Where a 7 mm power cable enters a servo motor, water must be kept out both under the plastic cap and round the cable. Positions are taken from the housing's side face and the line through the cap's two screws. The cap's underside is 20.2 mm long, from 6.7 mm behind that line to 13.5 mm ahead, and 19.8 mm wide. It stands 1.2 mm off the face, and up to 1.36 mm at the rear, where the housing slopes away. Its rigid feet fill everything beyond 5.85 mm from the middle, from the rear to 2 mm ahead of the line. The housing's opening is about 10 mm wide and runs from 5.5 mm behind to 2.3 mm ahead. The cable leaves forward, 6.0 mm above the face, through an arch in the cap of 4.55 mm radius that starts 11.4 mm ahead. The housing reaches 90 °C. One per motor makes 20,000 a year.

Two separate seals would leave a corner between them where water could creep in. I mould gasket and cable bush as one piece in nitrile, which stands 100 °C.

The gasket is 1.6 mm thick when free. The cap presses it to 1.2 mm, a squeeze of 25%, which falls to about 15% at the sloping rear edge. It is cut away where the feet stand, and its opening is 14.9 by 9.6 mm. Beside the feet only about 0.8 mm of rubber lies on the housing, so this is the place to watch in a water test.

The bush is 2.6 mm long with a 6.7 mm hole, so it grips the 7 mm jacket. Its free wall is 1.4 mm, and the space between cable and arch is 1.05 mm, again a quarter less. Its sides run straight down into the gasket, so the rubber is continuous round the cable. Under the cable, though, a flat underside would squeeze too little: 2.65 mm of rubber would fill a space of 2.5 mm, only 6%, and the spread of jacket and moulding can use that up. So the bush has a pad 0.7 mm deep on its underside, which makes 3.35 mm of rubber and brings the squeeze there to a quarter too. The pad is 9 mm wide, so it stays between the arch's sides, and its flanks slope in to 7 mm, so the rubber beside it can follow down onto the housing.

The part in OpenSCAD (millimetres):

```openscad
// Power seal. The cap is called block here: z = 0 is its underside, 1.2 above the housing's side face, and x runs forward from the line through its screws.

$fn = 96;

DRAFT = 1;
COVER_WINDOW_W = 9.6;
GASKET_T = 1.6;
GASKET_FITTED = 1.2;
BUSH_WALL = 1.05;
BUSH_SQUEEZE = 0.2;
BUSH_PAD_W = 9;
BUSH_PAD_H = 0.7;  // squeezes the rubber under the cable by a quarter; drawn free, so it reaches below the housing's face
FOOT_TOE = 2;
FOOT_INSIDE = 5.85;

// the power block
foot = [-6.7, 13.5, 9, 2.5];  // rear, front, half width, corner radius
cable = 7;
cable_h = 4.8;
bush = [11.4, 14];
opening = [-5.4, 9.5];
JACKET_GRIP = 0.3;

function polar(r, angle) = [r * cos(angle), r * sin(angle)];
function lean(depth, angle = DRAFT) = depth * tan(angle);

// The section of the block at its foot.
module block_outline() {
    rear = foot[0];
    front = foot[1];
    half = foot[2];
    r = foot[3];
    nose = r / 2;
    hull()
        for (side = [-1, 1]) {
            translate([rear + r, side * (half - r)]) circle(r);
            translate([front - nose, side * (half - nose)]) circle(nose);
        }
}

// Where the feet stand in place of the gasket: under each screw and on to the rear.
module foot_zones() {
    r = 1.4;
    for (side = [0, 1])
        mirror([0, side])
            hull() {
                translate([FOOT_TOE - r, FOOT_INSIDE + r]) circle(r);
                translate([-10, FOOT_INSIDE]) square([1, 14 - FOOT_INSIDE]);
                translate([-10, 13]) square([FOOT_TOE + 10, 1]);
            }
}

module cover_window() {
    r = 1;
    translate([(opening[0] + opening[1]) / 2, 0])
        offset(r)
            square([opening[1] - opening[0] - 2 * r, COVER_WINDOW_W - 2 * r], center = true);
}

module gasket() {
    translate([0, 0, -GASKET_FITTED])
        linear_extrude(GASKET_T)
            difference() {
                block_outline();
                foot_zones();
                cover_window();
            }
}

// Square to the cable; x across, y up from the block's foot.
module bush_section(grow = 0, foot = 0, draft = 2 * DRAFT) {
    radius = cable / 2 + BUSH_WALL + grow;
    touch = polar(radius, draft);
    wide = touch[0] + lean(cable_h + touch[1] - foot, draft);
    steps = $fn / 2;
    polygon(concat(
        [[-wide, foot], [wide, foot]],
        [for (i = [0 : steps])
            [0, cable_h] + polar(radius, draft + i * (180 - 2 * draft) / steps)]
    ));
}

module pad() {
    root = BUSH_PAD_W / 2;
    sole = cable / 2;
    low = -GASKET_FITTED - BUSH_PAD_H;
    polygon([[-root, -GASKET_FITTED], [-sole, low], [sole, low], [root, -GASKET_FITTED]]);
}

module cable_bush() {
    translate([bush[0], 0, 0])
        rotate([90, 0, 90])
            linear_extrude(bush[1] - bush[0])
                difference() {
                    union() {
                        bush_section(BUSH_SQUEEZE, -GASKET_FITTED);
                        pad();
                    }
                    translate([0, cable_h]) circle((cable - JACKET_GRIP) / 2);
                }
}

// Gasket and cable bush in one, at their free size.
union() {
    gasket();
    cable_bush();
}
```
